Inside a moving carriage, a steel sealing strip comes down from a hump and must be laid flat on the beam again. Design the piece that presses it down, one at each end of the carriage, 800 a year.

Heights are from the top of the flat strip; x is from the fixing screws, outward positive. The strip is 40 wide and 0.15 thick. It descends at 18°, then bends flat on a 66 mm radius, from x -13 at height 3.2 to x 7.5 at height 0. It pushes up with about 5 N and slides past at 1.6 m/s, dry, in cardboard dust.

The carriage gives a flat ceiling at height 10.85, with two M3 threads at x 0, 12 mm either side of the middle. The pocket is 52 wide. A felt wiper begins at x 8. Nothing hard may scratch the strip.

Acetal slides on steel without grease and is softer than the strip, so it won't scratch it. At 800 a year it is milled from stock; the shape is one profile, 44 mm wide, so it covers the strip with 2 mm over on each side.

The guide is 17 mm long, from x -9 to the wiper at x 8, and 10.45 mm high. That leaves 0.4 mm over the flat strip, so it holds the strip down without gripping it.

Its underside follows the strip's last bend with a 65.6 mm radius and rises 2 mm at the inner end, where the corner is rounded 1 mm. There the strip therefore meets a curve and no edge. The rims of the screws' counterbores do lie in its way; they are soft acetal too, but must be deburred.

The M3 heads sit in counterbores about 5 mm deep, at least 1.6 mm clear of the strip when it bears on the guide, with 5 mm of acetal under them.

The model, in FreeCAD:

```python
"""Strip guide. Here z = 0 is its lowest face, 0.4 mm above the top of the flat strip; x is from the screws."""

import math
import FreeCAD as App
import Part
from FreeCAD import Vector

BODY_H = 66
PLATE_Z = BODY_H + 1
EAR_H = 10
STRIP_T = 0.15
LIFT, LIFT_ANGLE, LIFT_R, CREST = 7, 18, 66, 51  # 220 MPa in the strip, 5 N on each guide
SLOPE = math.radians(LIFT_ANGLE)
KNEE = CREST + LIFT_R * math.tan(SLOPE / 2)
HEEL = KNEE + LIFT / math.tan(SLOPE)
SHOE_X, SHOE_W, SHOE_SCREW, SHOE_GRIP, SHOE_PLAY, SHOE_ANGLE = (77, 94), 44, (86, 12), 5, 0.4, 13
CLEARANCE = {3: 3.4, 4: 4.5, 5: 5.5, 6: 6.6}
COUNTERBORE = {3: 6, 4: 8, 5: 9.5, 6: 11}
BOTH = (-1, 1)


def corners(outline):
    """For each corner: where its arc begins, its middle and where it ends."""
    points = [Vector(u, 0, v) for u, v, _ in outline]
    for k, (_, _, radius) in enumerate(outline):
        here = points[k]
        back, on = (points[k - 1] - here).normalize(), (points[(k + 1) % len(points)] - here).normalize()
        half = back.getAngle(on) / 2
        leg = radius / math.tan(half)
        middle = here + (back + on).normalize() * (radius / math.sin(half) - radius) if radius else here
        yield here + back * leg, middle, here + on * leg


def outline_face(outline):
    turns, edges = list(corners(outline)), []
    for (start, middle, end), (following, _, _) in zip(turns, turns[1:] + turns[:1]):
        if (end - start).Length > 1e-6:
            edges.append(Part.Arc(start, middle, end).toShape())
        if (following - end).Length > 1e-6:
            edges.append(Part.LineSegment(end, following).toShape())
    return Part.Face(Part.Wire(edges))


def cleared(m, points, length, sunk):
    cutters = []
    for point in points:
        hole = Part.makeCylinder(CLEARANCE[m] / 2, length, point)
        cutters.append(hole.fuse(Part.makeCylinder(COUNTERBORE[m] / 2, sunk, point)))
    return cutters


MITRE = math.tan(SLOPE / 2)
SHOE_H = PLATE_Z + EAR_H - BODY_H - STRIP_T - SHOE_PLAY
SHOE_R, SHOE_SLOPE = LIFT_R - SHOE_PLAY, math.radians(SHOE_ANGLE)
SHOE_HEEL = HEEL + (LIFT_R + STRIP_T) * MITRE - SHOE_R * math.tan(SHOE_SLOPE / 2)
SHOE_NOSE = (SHOE_HEEL - SHOE_X[0]) * math.tan(SHOE_SLOPE)
SHOE_OUTLINE = [(x - SHOE_SCREW[0], z, r) for x, z, r in ((SHOE_X[0], SHOE_NOSE, 1), (SHOE_HEEL, 0, SHOE_R), (SHOE_X[1], 0, 0), (SHOE_X[1], SHOE_H, 0), (SHOE_X[0], SHOE_H, 0))]
SHOE_HOLES = cleared(3, [Vector(0, j * SHOE_SCREW[1], 0) for j in BOTH], SHOE_H, SHOE_H - SHOE_GRIP)

profile = outline_face(SHOE_OUTLINE)
profile.translate(Vector(0, SHOE_W / 2, 0))
shoe = profile.extrude(Vector(0, -SHOE_W, 0))
for hole in SHOE_HOLES:
    shoe = shoe.cut(hole)

result = shoe.removeSplitter()
Part.show(result)
```
